Plastic and sheet-metal body panels of a field machine are held by M6 screws that need a seat beside the edge of a rib, usually 6 mm thick; with 50 seats a machine, 250 are needed a year. Taking the screw as datum, the rib's middle lies 30 mm to one side of it, and a rubber washer 28 mm across presses on the seat round the screw. The seat must take 500 N from a person who leans on the panel, in rain and vibration, and it may point to either side of its rib.

A small flat plate of S355, 80 × 30 × 6 mm, is laser-cut, tapped M6 in the middle and welded across the rib's edge. The 30 mm width carries the whole 28 mm washer. Half the length, 40 mm, reaches past the rib's far face by 7 mm and leaves room for a weld on both sides.

With the hole in the middle the plate has no left or right hand, so either end and either face may go on the rib. It can still be welded pointing to the wrong side of the rib, which puts the thread 60 mm from its screw, so the welder checks the side before welding.

The load bends it at the rib's face: 500 N × 27 mm over 30 × 6² / 6 = 180 mm³ is 75 MPa. The 6 mm thickness also gives six turns of M6 thread, so no nut has to be held behind a closed panel. The corners are rounded to 8 mm.

The model, in FreeCAD:

```python
"""Tab."""

import FreeCAD as App
import Part
from FreeCAD import Vector

UP = Vector(0, 0, 1)
TAB = (80, 30, 6)


def rounded(x0, x1, y0, y1, radius, thickness):
    """A plate with its corners rounded."""
    plate = Part.makeBox(x1 - x0, y1 - y0, thickness, Vector(x0, y0, 0))
    corners = [
        e for e in plate.Edges
        if abs(e.Vertexes[0].X - e.Vertexes[1].X) < 1e-4
        and abs(e.Vertexes[0].Y - e.Vertexes[1].Y) < 1e-4
    ]
    return plate.makeFillet(radius, corners)


def holes(shape, diameter, points):
    """Through holes along z."""
    for x, y in points:
        shape = shape.cut(Part.makeCylinder(diameter / 2, TAB[2] + 2, Vector(x, y, -1), UP))
    return shape


tab = rounded(-TAB[1] / 2, TAB[1] / 2, -TAB[0] / 2, TAB[0] / 2, 8, TAB[2])
tab = holes(tab, 6, [(0, 0)])

result = tab
Part.show(result)
```
